Small plastic rollers inside a pallet truck's forks help the empty forks ride over a pallet's bottom boards. We need the journal that each roller turns on.

It stands on the inner face of the fork's side wall, which is 6.35 mm thick and has a countersunk hole for an M8 screw, put in from outside. The roller is acetal, 50 mm outside, 20.2 mm bore and 20 mm wide, and must turn freely without coming off. At some of the places a rib stands 27.7 mm from the wall's inner face, and nothing may touch it.

About 300 kg of the empty truck can rest on four rollers, so each one carries 740 N. They turn for a moment at each pallet. Dust and damp get in from below. With eight to a truck, we use 2,400 a year.

The rib sets the length. A 20 mm roller needs some end play and a head to hold it, all within 27.7 mm. The journal is 21 mm long, which gives 1 mm of play, and the head is 5 mm thick: 26 in all, with 1.7 to spare.

Journal and head are one turned piece of S235, so no clip can be lost. The journal is 19.96 mm across, 0.24 under the roller's bore, and the 28 mm head overlaps that bore by about 4 mm all round.

An M8 thread runs through the middle and takes the screw from outside. The screw pulls the flat foot onto the wall. 740 N at mid-roller, 10.5 mm out, is 7.8 N m; over the foot's 9.5 mm radius that asks about 0.8 kN of the screw.

Zinc plating keeps rust off the running surface.

The part in build123d (millimetres):

```python
"""Fork stub."""

from functools import cache
from build123d import *

ROLLER_WIDTH = 20
PLAY = 0.5
SMALL_PIN = 20
PIN_UNDER = 0.02


def outline(corners):
    """A polygon of corners (u, v); a third value rounds that corner or, if negative, chamfers it."""
    with BuildSketch() as sketch:
        Polygon(*[c[:2] for c in corners], align=None)
        for u, v, size in (c for c in corners if len(c) > 2 and c[2]):
            corner = sketch.vertices().sort_by_distance((u, v, 0))[0]
            fillet(corner, size) if size > 0 else chamfer(corner, -size)
    return sketch.sketch


def turned(corners):
    """The half section of a round piece, as radius and z."""
    return Plane.XZ * outline(corners)


def stub(width):
    with BuildPart() as part:
        r, length = (SMALL_PIN - 2 * PIN_UNDER) / 2, width + 2 * PLAY
        revolve(turned([(4, 0), (r, 0, -0.5), (r, length), (14, length), (14, length + 5, -1), (4, length + 5)]), Axis.Z)
    return part.part


@cache
def make_fork_stub():
    return stub(ROLLER_WIDTH)


result = make_fork_stub()
```
